This bracket holds a swivel servo and a bearing housing at each corner of a small robot. Take the swivel axis as origin, x toward the near end of the body, y up, and z outward from the body's side wall.

The servo's case is 40.4 x 20 mm, from x = −30.3 to 10.1. Its ears lie against z = 0, with holes at x = 14.65 and −34.85, y = ±5. The housing's foot starts at z = 11: a 37 mm circle with a tail 22 mm high to x = −39, and small screws at (19.2, ±9). The servo's bolts at x = −34.85 also go through that tail, and their heads lie in it. The wall takes M3 bolts at x = −50 and −77, y = 0, and has a 10 x 6 mm lead window at x = −67. A deck rests on y = 13, with screws at x = −42 and −65, z = 6. The next corner's bracket, turned round, begins at x = −85. A bumper cap 12 mm wide and 26 mm high covers the near end, with a screw at y = 0 and two keys at y = ±4.5, each 4 mm wide, 3 mm high and 1 mm deep, all at z = 6.

Worst load is 24 N up or down, 135 mm from the axis and at z = 56, the middle of the track. Four a year, for all four corners.

The servo, the housing and the wall bolts all lie in one plane, so a flat block 12 mm thick joins them. It is printed in PETG on its inner face, and the arm's load then runs along the layers.

The block is 26 mm high, evenly about the axis. The deck's screw holes go right through, so the piece can be turned over and one shape fits all four corners.

The servo drops into a window with 0.25 mm all round. That leaves a strip 2.75 mm high above and below it, the weakest place. At 24 N each strip bends under 12 N × 20.4 mm, about 18 MPa, and 170 N along it adds 6 MPa. The load also stands 50 mm out from the block's middle and twists it with 1.2 N m: one strip is pushed out and the other in by 52 N, which adds 19 MPa. The 43 MPa in all is close to the 45 MPa or so at which printed PETG yields, so the strips must not bear it alone. The bolted servo is far stiffer and could take the 24 N across the window, but it also holds the arm against 24 N × 135 mm, or 3.24 N m. With the 1.19 N m of 24 N over the 49.5 mm between its bolts, that makes 4.43 N m for two pairs of bolts 10 mm apart: 220 N on each by friction. Clamped with 500 N, each holds about 100 N. So as drawn the bolts slip, the case turns until it jams in the window, and the strips can come near the 43 MPa. This must change: the 0.25 mm gap at each end of the case must be filled with a metal shim as high as the case, glued in before the housing goes on. The window's ends then stop the case from turning, with some 220 N at its corners, and each bolt has only 12 N to hold. That leaves some 25 MPa in the strips, which PETG bears. The bolts must still be tight before the arm is loaded, and be checked now and then, as PETG creeps under their heads.

A recess 1 mm deep centres the housing's foot. Bolt heads sink into 6.2 mm bores that leave 8.5 mm under them. The lead window continues through the block. Two pockets and a pilot hole in the end take the cap.

The part in build123d (millimetres):

```python
"""Shoulder bracket."""

from build123d import *

WHEELBASE = 170  # front to rear swivel axis
PLAY = 0.25  # round a servo in its window, and round other parts that drop in
M3_CLEAR = 3.4
PILOT_22, PILOT_30 = 1.75, 2.4  # for screws of 2.2 and of 2.9 or 3 that form their thread
SV_L = 40.4
SV_W = 20
SV_PITCH, SV_ACROSS = 49.5, 10  # ear holes
SV_AX = 10.1  # shaft from the nearer end
SV_MID = SV_AX - SV_L / 2
SV_NEAR, SV_FAR = SV_MID + SV_PITCH / 2, SV_MID - SV_PITCH / 2
SV_SIDES = (-SV_ACROSS / 2, SV_ACROSS / 2)
BRACKET_T, BRACKET_H, BRACKET_NOSE = 12, 26, 22
BRACKET_TAIL = WHEELBASE / 2 - PLAY
BRACKET_BOLTS = (-50, -77)
DECK_SCREWS_AT = (-42, -65)
WINDOW_AT, WINDOW = -67, (10, 6)  # way for the arm's lead, through bracket and wall; its XH plug passes
HEAD_BORE = 6.2
BOLT_SEAT = 8.5
CAP_KEY = (3, 4, 1)
CAP_KEY_AT = 4.5
HOUSING_D = 37
HOUSING_Z = 11
HOUSING_TAIL = 39
HOUSING_LUGS, LUG_D = [(19.2, -9), (19.2, 9)], 5.5
UP = (Align.CENTER, Align.CENTER, Align.MIN)


def block(x0, x1, y0, y1, z0, z1):
    return Solid.make_box(abs(x1 - x0), abs(y1 - y0), abs(z1 - z0), Plane((min(x0, x1), min(y0, y1), min(z0, z1))))


def rods(spots, d, z0, z1):
    return [Solid.make_cylinder(d / 2, abs(z1 - z0), Plane((x, y, min(z0, z1)))) for x, y in spots]


def housing_outline(play):
    with BuildSketch() as outline:
        Circle(HOUSING_D / 2 + play)
        with Locations((-HOUSING_TAIL / 2, 0)):
            RectangleRounded(HOUSING_TAIL + 2 * play, SV_W + 2 + 2 * play, 3)
        with Locations(*[(x - 3, y) for x, y in HOUSING_LUGS]):
            SlotCenterToCenter(6, LUG_D + 2 * play)
    return outline.sketch.face()


half = BRACKET_H / 2
with BuildPart() as bracket:
    add(block(-BRACKET_TAIL, BRACKET_NOSE, -half, half, 0, BRACKET_T))
    with Locations((SV_MID, 0, 0)):  # window for the servo
        Box(SV_L + 2 * PLAY, SV_W + 2 * PLAY, BRACKET_T, align=UP, mode=Mode.SUBTRACT)
    add(Solid.extrude(Pos(0, 0, HOUSING_Z) * housing_outline(0.15), (0, 0, BRACKET_T)), mode=Mode.SUBTRACT)  # seat that centres the housing
    add(block(SV_AX, BRACKET_NOSE, -half, half, HOUSING_Z, BRACKET_T), mode=Mode.SUBTRACT)
    near, far, bolts = [(SV_NEAR, v) for v in SV_SIDES], [(SV_FAR, v) for v in SV_SIDES], [(u, 0) for u in BRACKET_BOLTS]
    add(rods(near + far + bolts, M3_CLEAR, 0, BRACKET_T), mode=Mode.SUBTRACT)
    add(rods(near + bolts, HEAD_BORE, BOLT_SEAT, BRACKET_T), mode=Mode.SUBTRACT)
    add(rods(HOUSING_LUGS, PILOT_22, 3, BRACKET_T), mode=Mode.SUBTRACT)
    with BuildSketch(Plane.XZ):  # the deck's screws; top and bottom are alike, so one bracket serves all four corners
        with Locations(*[(u, BRACKET_T / 2) for u in DECK_SCREWS_AT]):
            Circle(PILOT_30 / 2)
    extrude(amount=half, both=True, mode=Mode.SUBTRACT)
    with Locations((WINDOW_AT, 0, 0)):
        Box(*WINDOW, BRACKET_T, align=UP, mode=Mode.SUBTRACT)
    with BuildSketch(Plane.YZ.offset(BRACKET_NOSE)):  # the cap's screw and keys
        with Locations((0, BRACKET_T / 2)):
            Circle(PILOT_30 / 2)
    extrude(amount=-9, mode=Mode.SUBTRACT)
    with Locations(*[(BRACKET_NOSE, e * CAP_KEY_AT, BRACKET_T / 2) for e in (-1, 1)]):
        Box(2 * (CAP_KEY[2] + PLAY), CAP_KEY[0] + PLAY, CAP_KEY[1] + 2 * PLAY, mode=Mode.SUBTRACT)

result = bracket.part
```
